This bearing lines the socket of a steering ball joint and has to keep the ball free of play for life, on one filling of grease. Heights are from the ball centre, plus towards the stud.
- Steel ball, 27 mm. Its 15 mm neck, which runs into the ball on a 5 mm radius, tilts 25 degrees every way.
- Housing bore: 31 mm at 0, widening to 32 mm at -11.5, then a 33.5 mm step down to -13.
- Housing floor: curves in from 31 mm at 0 to 25 mm at +7.5, on a 10.9 mm radius.
- Steel cap behind: flat at -13, with a recess to -14 inside about 17 mm diameter.
- The ball and this part go in together from the back.
- Load: 3 kN sideways, 1 kN along the stud either way.
- Turning torque: at most 5 N m new.
- -30 to +80 °C; 60,000 a year.

Acetal slides well on steel, springs back and can be injection moulded, so one piece can be both bearing and spring. At the equator the wall is 1.96 mm in a 2.00 mm gap, which leaves it uncrushed. Behind the equator a band is moulded 0.07 mm a side inside the ball. The bore is wider there, so the ball can stretch the band, which pushes it forward into the skirt with an estimated 500 N at 20 °C.

Heat eases that spring. From 20 to 80 °C acetal grows about 0.6% more than steel, which takes some 0.05 mm of the band's 0.07 mm, and it softens too. Little of the 500 N is then left, and a few hundredths of creep or wear would let the ball knock. So play must be measured at 80 °C, on joints aged hot, before the mould is approved. If there is any, the band must stand further inside the ball and the torque be checked again.

The skirt is moulded straight. Six slits let the housing's floor curl it round the ball, and its lip clears the tilted neck by about 0.3 mm. Six grooves carry grease from the 10 mm hole in the crown to the slits.

The crown stands 0.12 mm off the ball and stops it against the cap. The flange is a press fit, 33.58 mm in the 33.5 mm step, with a bead for the cap to crush. A ring-shaped pocket in the back avoids a thick section.

Torque depends on hundredths of a millimetre in the band, so it must be checked on every joint.

The part in OpenSCAD (millimetres):

```openscad
// Ball seat. A cup that the cap clamps by its flange. The ball stretches the band behind its equator, which springs it into the skirt with about 500 N.
// As moulded the skirt is straight; the socket's floor curls it round the ball.
// Drawn here as fitted, without the bead; moulded = true gives the shape to mould.

$fn = 96;
EPS = 0.01;
ARC_STEPS = 12;

EDGE = 0.5;
BALL_D = 27;
BACK = -15.5;
BORE_D = 31;
FLOOR_Z = 7.5;
WINDOW_D = 25;
STEP_D = 33.5; // takes the seat's flange
STEP_H = 1.5;
FLOOR_R = (FLOOR_Z^2 + (BORE_D - WINDOW_D)^2 / 4) / (BORE_D - WINDOW_D);
CAP_T = 2.5;
EMBOSS_H = 1;
SEAT_LIP = 6.5;
LIP_T = 0.9;
SEAT_MOUTH = 5; // beyond its mouth the skirt stands clear of the tilted neck
SEAT_PLAY = 0.08; // the wall is free in the bore; only the flange is tight
SEAT_DRAFT = 1;
FLANGE_PRESS = 0.08;
FLANGE_R = 0.25;
BAND_AT = -20; // the band's latitude, and how far it stands inside the ball as moulded and as drawn
BAND_FREE = 0.07;
BAND_FITTED = 0.02;
CROWN_AT = -40; // the crown is the ball's back stop
CROWN_GAP = 0.12;
CROWN_T = 1.5;
CROWN_HOLE = 10;
CROWN_D = 14;
POCKET_R = 0.5;
BEAD_W = 0.8; // on the flange as moulded; the cap crushes it into the furrow beside it
BEAD_H = 0.25;
SLITS = 6;
SLIT_W = 1.2;
GREASE_R = 0.5;
GREASE_ARC = 75;
CAP_Z = BACK + CAP_T;
STEP_Z = CAP_Z + STEP_H;
CROWN_Z = CAP_Z - EMBOSS_H;

function ball_r(z, d = BALL_D) = sqrt(d^2 / 4 - z^2);

function floor_r(z) = BORE_D / 2 - FLOOR_R + sqrt(FLOOR_R^2 - z^2);

function off_ball(gap, latitude) = (BALL_D / 2 + gap) * [cos(latitude), sin(latitude)];

function unit(v) = v / norm(v);

function circumcentre(a, b, c) =
    let (u = b - a, v = c - a)
    a + [v.y * (u * u) - u.y * (v * v), u.x * (v * v) - v.x * (u * u)] / (2 * cross(u, v));

// Points of the arc from a through b to c, without a itself.
function arc(a, b, c) =
    let (
        o = circumcentre(a, b, c),
        r = norm(a - o),
        from = atan2(a.y - o.y, a.x - o.x),
        to = atan2(c.y - o.y, c.x - o.x),
        sweep = cross(b - a, c - a) > 0 ? (to - from + 360) % 360 : -((from - to + 360) % 360)
    )
    [for (i = [1 : ARC_STEPS]) i == ARC_STEPS ? c : o + r * [cos(from + sweep * i / ARC_STEPS), sin(from + sweep * i / ARC_STEPS)]];

// Middle of the short arc from a to b; it bulges to the left if r > 0, else to the right.
function arc_middle(a, b, r) =
    let (d = b - a, sag = abs(r) - sqrt(r^2 - d * d / 4))
    (a + b) / 2 + sign(r) * sag * unit([-d.y, d.x]);

function radius_arc(a, b, r) = arc(a, arc_middle(a, b, r), b);

// Rounds the corner b between the lines to a and c.
function fillet(a, b, c, r) =
    let (
        u = unit(a - b),
        v = unit(c - b),
        half = acos(u * v) / 2,
        start = b + u * r / tan(half),
        end = b + v * r / tan(half)
    )
    concat([start], arc(start, b + unit(u + v) * (r / sin(half) - r), end));

moulded = false;

ball = BALL_D / 2;
wall = (BORE_D - SEAT_PLAY) / 2;
flange = (STEP_D + FLANGE_PRESS) / 2;
draft = tan(SEAT_DRAFT);
middle = (BALL_D + BORE_D) / 4;
hole = [CROWN_HOLE / 2, -ball_r(CROWN_HOLE / 2, BALL_D + 2 * CROWN_GAP)];
root = off_ball(CROWN_GAP, CROWN_AT);
pocket = [ball, -ball_r(ball, BALL_D + 2 * CROWN_T)];
fitted = [
    [floor_r(SEAT_LIP / 2), SEAT_LIP / 2],
    [floor_r(SEAT_LIP), SEAT_LIP],
    [floor_r(SEAT_LIP) - LIP_T, SEAT_LIP],
    [ball_r(SEAT_MOUTH), SEAT_MOUTH]
];
// the slits are wider by what curling takes from them
slit = SLIT_W + (moulded ? 2 * PI / SLITS * (norm(fitted[1]) - fitted[1].x) : 0);
skirt = moulded
    ? [for (p = fitted) [norm(p) + draft * p.y, middle * atan2(p.y, p.x) * PI / 180]]
    : fitted;
bead = moulded
    ? [for (p = [[4, 0], [3, BEAD_H], [1, -BEAD_H], [0, 0]]) [flange - EDGE - p[0] * BEAD_W / 2, CAP_Z + p[1]]]
    : [];
waist = skirt[0];
heel = skirt[1];
lip = skirt[2];
mouth = skirt[3];

// The pocket's fillet touches the crown's back and the inside of the flange.
crown = [CROWN_D / 2, CROWN_Z];
crown_r = ball + CROWN_T;
crown_centre = circumcentre(crown, arc_middle(crown, pocket, -crown_r), pocket);
flange_inside = [ball + 0.15, CAP_Z];
down = unit(flange_inside - pocket);
inward = [down.y, -down.x];
reach = pocket + POCKET_R * inward - crown_centre;
pocket_centre = crown_centre + reach
    + down * (sqrt((reach * down)^2 - reach * reach + (crown_r + POCKET_R)^2) - reach * down);
pocket_start = crown_centre + crown_r * unit(pocket_centre - crown_centre);
pocket_end = pocket_centre - POCKET_R * inward;
pocket_top = pocket_centre + POCKET_R * unit(pocket_start + pocket_end - 2 * pocket_centre);

flange_edge = [flange, CAP_Z];
flange_top = [flange - draft * STEP_H, STEP_Z];
wall_foot = [wall - draft * STEP_Z, STEP_Z];
wall_top = [wall, 0];

module section() {
    polygon(concat(
        [[CROWN_HOLE / 2, CROWN_Z], crown],
        radius_arc(crown, pocket_start, -crown_r),
        arc(pocket_start, pocket_top, pocket_end),
        [flange_inside],
        bead,
        [flange_edge],
        fillet(flange_edge, flange_top, wall_foot, FLANGE_R),
        fillet(flange_top, wall_foot, wall_top, FLANGE_R),
        [wall_top],
        arc(wall_top, waist, heel),
        [lip, mouth],
        moulded ? [[ball, 0]] : radius_arc(mouth, [ball, 0], ball),
        arc([ball, 0], off_ball(moulded ? -BAND_FREE : -BAND_FITTED, BAND_AT), root),
        radius_arc(root, hole, ball + CROWN_GAP)
    ));
}

// From the crown's hole across the band to the skirt's slits.
module grease_groove() {
    rotate([-90, 0, 0])
        rotate_extrude(angle = GREASE_ARC)
            translate([BALL_D / 2, 0])
                circle(GREASE_R, $fn = 32);
}

module slot() {
    rotate([90, 0, 90])
        linear_extrude(BORE_D)
            polygon(concat(
                [
                    [slit / 2, lip.y],
                    [slit / 2, lip.y + EPS],
                    [-slit / 2, lip.y + EPS],
                    [-slit / 2, lip.y],
                    [-SLIT_W / 2, 0]
                ],
                arc([-SLIT_W / 2, 0], [0, -SLIT_W / 2], [SLIT_W / 2, 0])
            ));
}

module seat() {
    difference() {
        rotate_extrude() section();

        for (k = [0 : SLITS - 1])
            rotate([0, 0, k * 360 / SLITS]) {
                grease_groove();
                slot();
            }
    }
}

seat();
```
